Please design the start key for a robotic mower's hand controller, which is used and stored in the rain. Heights are from the top of the circuit board inside.

- The key works a push switch on the board, directly under its centre. The switch's top is at 2.5 mm.
- It shows through an opening of 25.2 x 11.2 mm with 5.3 mm corners. The panel's underside is at 14.2 mm and its outer face at 16.2 mm.
- A thumb should find it 1 to 2 mm proud of the panel.
- No water may pass the opening.
- On one long side the next key's body begins 7.3 mm from this key's centreline.
- The board and panel are screwed together and can clamp what lies between them.

We need 10,000 a year.

The key must move and seal at once, so I make it as one silicone boot, pressed in a mould. Its foot stands on the board and its shoulder comes to 14.7 mm, so the panel squeezes it by 0.5 mm all round. The boot reaches 1.7 mm beyond the key's outline, which leaves 0.1 mm to the next key.

Only the roof should give. It is 0.8 mm thick, against 1.2 mm for the boot's wall and 1.5 mm for the shoulder. The cap is 25 x 11 mm, 0.1 mm clear of the opening on each side. Its top is moulded at 18.2 mm, and the squeeze takes it down to about 17.7 mm, which is 1.5 mm proud.

A plunger about 5 mm across hangs from the roof and ends at 3.3 mm, 0.8 mm over the switch before the key is clamped. The roof rides on the shoulder, so the squeeze of 0.5 mm brings the plunger down to about 2.8 mm, 0.3 mm over the switch. Moulded with only those 0.3 mm, it would press the switch 0.2 mm down with no thumb on the key, and could hold the start contact closed. I would check that gap on the first mouldings.

The model, in FreeCAD:

```python
"""Start key."""

import math
import FreeCAD as App
import Part
from FreeCAD import Vector

BOARD_T = 1.6
HANDSET_WALL = 2
PANEL_TOP = 319.8
KEYS = {"Start key": (25, 11)}
KEY_PROUD = 1.5
KEY_WALL, KEY_BOOT, KEY_SQUEEZE = 0.8, (0.5, 1.7), 0.5
KEY_PLUNGER = 3.3  # as moulded; after the squeeze, the plunger ends 0.3 over its switch
KEY_BOARD_Z = 302


def oblong(x, y, radius, z):
    """A rounded rectangle about the z axis, from its half sizes."""
    arcs = []
    for sx, sy, start in [(1, 1, 0), (-1, 1, 90), (-1, -1, 180), (1, -1, 270)]:
        centre = Vector(sx * (x - radius), sy * (y - radius), z)
        angles = [math.radians(start + turn) for turn in (0, 45, 90)]
        arcs.append([centre + Vector(radius * math.cos(a), radius * math.sin(a), 0) for a in angles])
    edges = []
    for arc, after in zip(arcs, arcs[1:] + arcs[:1]):
        edges.append(Part.Arc(*arc).toShape())
        edges.append(Part.LineSegment(arc[2], after[0]).toShape())
    return Part.Wire(edges)


def key_outline(name, grow, z):
    """A key's outline: its width lies along y."""
    width, depth = (size + 2 * grow for size in KEYS[name])
    return oblong(depth / 2, width / 2, depth / 2 - 0.3, z)


def drafted(name, grow, root, tip, draft):
    """A prism along z that narrows from root to tip."""
    outline = key_outline(name, grow, root)
    if not draft:
        return Part.Face(outline).extrude(Vector(0, 0, tip - root))
    inset = (tip - root) * math.tan(math.radians(draft))
    return Part.makeLoft([outline, key_outline(name, grow - inset, tip)], True, True)


def post(d, root, tip, draft=0.6):
    """A round post along z, d across at its tip and wider toward its root."""
    length = root - tip
    return Part.makeCone(d / 2, d / 2 + length * math.tan(math.radians(draft)), length, Vector(0, 0, tip))


def key_levels():
    """A key's shoulder and top as moulded, over the board. The squeeze takes both down."""
    top = PANEL_TOP + KEY_PROUD - KEY_BOARD_Z - BOARD_T + KEY_SQUEEZE
    return top - KEY_PROUD - HANDSET_WALL, top


def key_hollow(name):
    shoulder, top = key_levels()
    boot = drafted(name, KEY_BOOT[0], -1, shoulder - 1.5, draft=0)
    return boot.fuse(drafted(name, -KEY_WALL, shoulder - 2, top - KEY_WALL, draft=2))


name = "Start key"

shoulder, top = key_levels()
cap = drafted(name, 0, shoulder, top, draft=2)
cap = cap.makeFillet(0.8, [e for e in cap.Edges if e.CenterOfMass.z > top - 0.001])
cap = cap.fuse(drafted(name, KEY_BOOT[1], 0, shoulder, draft=0)).removeSplitter()
cap = cap.cut(key_hollow(name))
cap = cap.fuse(post(min(0.45 * KEYS[name][1], 5.5), top - KEY_WALL / 2, KEY_PLUNGER)).removeSplitter()

result = cap
Part.show(result)
```
